Patients connect their therapy glove to its pump with one hand, every day. Please design the connector on the end of the hose.

The pump's port is a smooth 8 mm bore, at least 13 mm deep from its face. Two opposite bayonet slots take lugs 2 mm long and 2 mm thick, 10.8 mm over both, with their middle 4 mm inside the face. A quarter turn locks them. The seal is a 5.5 × 1.5 mm O-ring, which has to sit 9 mm inside the face. On the other side is a polyurethane hose, 8 mm outside and 5 mm inside.

Air at +100 to -30 kPa passes at 8 L/min. Pressure pushes the plug out with about 5 N, and people will tug at the hose. 20,000 a year, one for each glove.

It is plugged and twisted daily, so I want low wear and stiff lugs: acetal, injection moulded in one piece.

The spigot is 7.8 mm in diameter and 12 mm long. Its groove is 5.7 mm in diameter and 2 mm wide, which leaves the O-ring 1.15 mm in the 8 mm bore, a squeeze of 23%. A chamfer at the tip leads the plug in. A 12 mm flange stops against the port, and behind it two flat wings, 16 mm across, give the fingers something to twist.

The hose goes on a 14 mm tail with two barbs, 5.8 mm across on a 5 mm stem, because it will be tugged. The bore starts at 3.2 mm in the middle and widens slightly both ways, so two pins can draw it.

Wings, lugs, barbs and groove all free themselves if the mould parts through the wings. The cost is a parting line across the groove, where flash must be kept down or the seal will leak.

CAD program (CadQuery, mm):

```python
"""Hose plug. Along X: the barbed tail points to -X, the spigot with its O-ring groove and two bayonet lugs to +X. The hose ends at X = 0; the port's face is at X = 12."""

import math
import cadquery as cq

DRAFT = 1
HOSE = (8, 5)  # outside and bore
BARB_WALL, BARB_LENGTH, BARB_PITCH = 0.9, 8, 6
BARBS = (2, 0.4)  # how many on a tail, and their rise
PLUG_D, GROOVE_D, PLUG_LENGTH, PLUG_GRIP, PLUG_WINGS, PLUG_FLANGE = 7.8, 5.7, 12, 12, 16, (12, 1.6)
GROOVE_WIDTH = 2


def turned(profile):
    """A body of revolution about X, from corners (radius, place along the axis)."""
    return cq.Workplane("XY").polyline([(s, r) for r, s in profile]).close().revolve(360, (0, 0, 0), (1, 0, 0))


def lean(depth):
    return depth * math.tan(math.radians(DRAFT))


def tail_length():
    return BARB_LENGTH + (BARBS[0] - 1) * BARB_PITCH


def barb():
    """A tail for the bore of the hose, along X from the origin."""
    stem, tip, (count, rise) = HOSE[1] / 2, tail_length(), BARBS
    ends, nose = [BARB_LENGTH + k * BARB_PITCH for k in range(count)], HOSE[1] / 2 - 0.2
    barbs = [corner for end in ends for corner in ((stem, end - 3.5), (stem + rise, end - 3.3), (nose if end == tip else stem, end))]
    return turned([(0, -2), (stem, -2), *barbs, (0, tip)])


def barb_bore():
    """From the origin to the tail's tip."""
    bore, tip = HOSE[1] / 2 - BARB_WALL, tail_length()
    return turned([(0, 0), (bore, 0), (bore + lean(tip) / 2, tip), (0, tip)])


def plug_bore():
    bore, tip = HOSE[1] / 2 - BARB_WALL, PLUG_GRIP + PLUG_LENGTH
    return turned([(0, 0), (bore, 0), (bore + lean(tip) * 0.6, tip), (0, tip)])


def drafted_plate(x, length, width, radius):
    """A rounded plate centred on the XY plane, narrowing both ways from it."""
    return (
        cq.Workplane("XY", origin=(x, 0, 0))
        .placeSketch(cq.Sketch().rect(length, width).vertices().fillet(radius))
        .extrude(1, both=True, taper=DRAFT)
    )


spigot, groove, flange = PLUG_D / 2, PLUG_GRIP + PLUG_LENGTH - 3, PLUG_GRIP - PLUG_FLANGE[1]
tip = PLUG_GRIP + PLUG_LENGTH

body = turned([
    (0, 0),
    (spigot - 0.3, 0),
    (spigot - 0.3, flange - 0.2),
    (PLUG_FLANGE[0] / 2, flange),
    (PLUG_FLANGE[0] / 2, PLUG_GRIP - 0.1),
    (spigot, PLUG_GRIP),
    (spigot, groove - GROOVE_WIDTH / 2),
    (GROOVE_D / 2, groove - GROOVE_WIDTH / 2),
    (GROOVE_D / 2, groove + GROOVE_WIDTH / 2),
    (spigot, groove + GROOVE_WIDTH / 2),
    (spigot, tip - 0.6),
    (spigot - 0.6, tip),
    (0, tip),
])
wings = drafted_plate(flange / 2, flange - 2, PLUG_WINGS, 3)
lugs = drafted_plate(PLUG_GRIP + 4, 2, PLUG_D + 3, 0.6)

result = (
    body
    .union(barb().rotate((0, 0, 0), (0, 0, 1), 180))
    .union(wings)
    .union(lugs)
    .cut(barb_bore().rotate((0, 0, 0), (0, 0, 1), 180))
    .cut(plug_bore())
)
```
